Design the support for a safety laser scanner that hangs upside down at the corner of a mobile robot.

Datum: the scanner's vertical axis and the floor; "back" points toward the robot.
- The scanner weighs 1.2 kg. Its flat back is 57 mm behind the axis, with M5 threads at ±32 mm, 235 and 285 mm high.
- It scans 270° at about 200 mm height. Only the 90° sector at the back may be blocked.
- The chassis plate's top is at 160 mm and begins 57 mm back. It has M4 threads 82 mm back, at −28 and +2 mm across.
- A 30 mm post rises from the plate, 80 mm back and 36 mm to the plus side.
- The scan plane must not shake as the robot crosses floor joints.

Quantity: 600 a year. Dry indoor use.

The scanner's back and the chassis plate are square to each other, so one bend joins them: an upright against the scanner and a foot on the plate, in 3 mm S235, laser cut, welded and powder coated.

The upright is 84 mm wide. At 57 mm behind the axis the blind sector is 114 mm wide, so the bracket stays out of the scan. It rises to 297 mm, past the upper screws.

The post takes away one side of the foot. Its surface begins 21 mm across, so the foot stops at 14 mm and the upright widens only above 185 mm, to its full width at 220 mm. The upright's rear face, 60 mm back, passes the post by 5 mm, which leaves room for low screw heads.

At the bend 56 mm of width remains. The scanner's weight gives 11.8 N × 58.5 mm = 0.69 Nm, or 8 MPa in the bare sheet, so even several g on a floor joint won't bend it for good. But the bare sheet would spring: over the 72 mm from the foot to the lower screws, 0.69 Nm × 72 mm / (210 GPa × 126 mm⁴) would tilt the scanner by 0.0019 rad, or 0.1°, for each g. At 3 g the scan plane would swing 17 mm at a range of 3 m, and it must not shake. So the bracket has two welded gussets of 3 mm sheet, 30 mm along the foot and 60 mm up the upright, flush with the foot's side edges at −42 and +14 mm and notched to clear the bend. They pass the post by 7 mm. They leave only 12 mm of the upright free to flex, which cuts the swing to 17 mm × 12 / 72, or 3 mm. A castor that dips 1 mm into the joint, 0.6 m from the next, tips the whole robot by more: 5 mm at that range. Holes of 5.5 and 4.5 mm give the screws some room to align.

CAD program (FreeCAD, mm):

```python
"""Scanner bracket."""

import FreeCAD as App
import Part
from FreeCAD import Vector

SIDES = (-1, 1)
SHEET = 3
PLATE_Z = 160
SCANNER_BACK = 57
SCANNER_BOLTS, SCANNER_FEET = [(s * 32, z) for s in SIDES for z in (235, 285)], [(-28, 82), (2, 82)]


def prism(points, direction):
    """Extrudes a flat outline through the given points."""
    return Part.Face(Part.makePolygon(points + points[:1])).extrude(direction)


def round_bend(shape, y, z, radius):
    """Rounds the edge along x that is centred at (0, y, z)."""
    edges = [e for e in shape.Edges if e.CenterOfMass.distanceToPoint(Vector(0, y, z)) < 0.001]
    return shape.makeFillet(radius, edges)


y = SCANNER_BACK
back, low = y + SHEET, PLATE_Z + SHEET

# bent sheet, with an inside radius of its own thickness
section = [(y, 297), (y, PLATE_Z), (y + 36, PLATE_Z), (y + 36, low), (back, low), (back, 297)]
sheet = prism([Vector(-42, v, w) for v, w in section], Vector(84, 0, 0))
sheet = round_bend(sheet, y, PLATE_Z, 2 * SHEET)
sheet = round_bend(sheet, back, low, SHEET)

# front outline, with its three upper corners rounded
front = [(-42, 150), (14, 150), (14, 185), (42, 220), (42, 297), (-42, 297)]
blank = prism([Vector(x, y, z) for x, z in front], Vector(0, 40, 0))
blank = blank.makeFillet(6, [e for e in blank.Edges if e.BoundBox.YLength > 1 and e.CenterOfMass.z > 200])
part = sheet.common(blank)

gussets = []
for x in (-42, 14 - SHEET):  # welded gussets keep the scan plane from shaking; they are notched at the bend and blunt at their tips
    profile = [(back + 6, low), (back + 30, low), (back + 30, low + 5), (back + 5, low + 60), (back, low + 60), (back, low + 6)]
    gussets.append(prism([Vector(x, v, w) for v, w in profile], Vector(SHEET, 0, 0)))
part = part.multiFuse(gussets).removeSplitter()

holes = [Part.makeCylinder(5.5 / 2, SHEET + 2, Vector(x, y - 1, z), Vector(0, 1, 0)) for x, z in SCANNER_BOLTS]
holes += [Part.makeCylinder(4.5 / 2, SHEET + 2, Vector(u, v, PLATE_Z - 1)) for u, v in SCANNER_FEET]

result = part.cut(holes).removeSplitter()
Part.show(result)
```
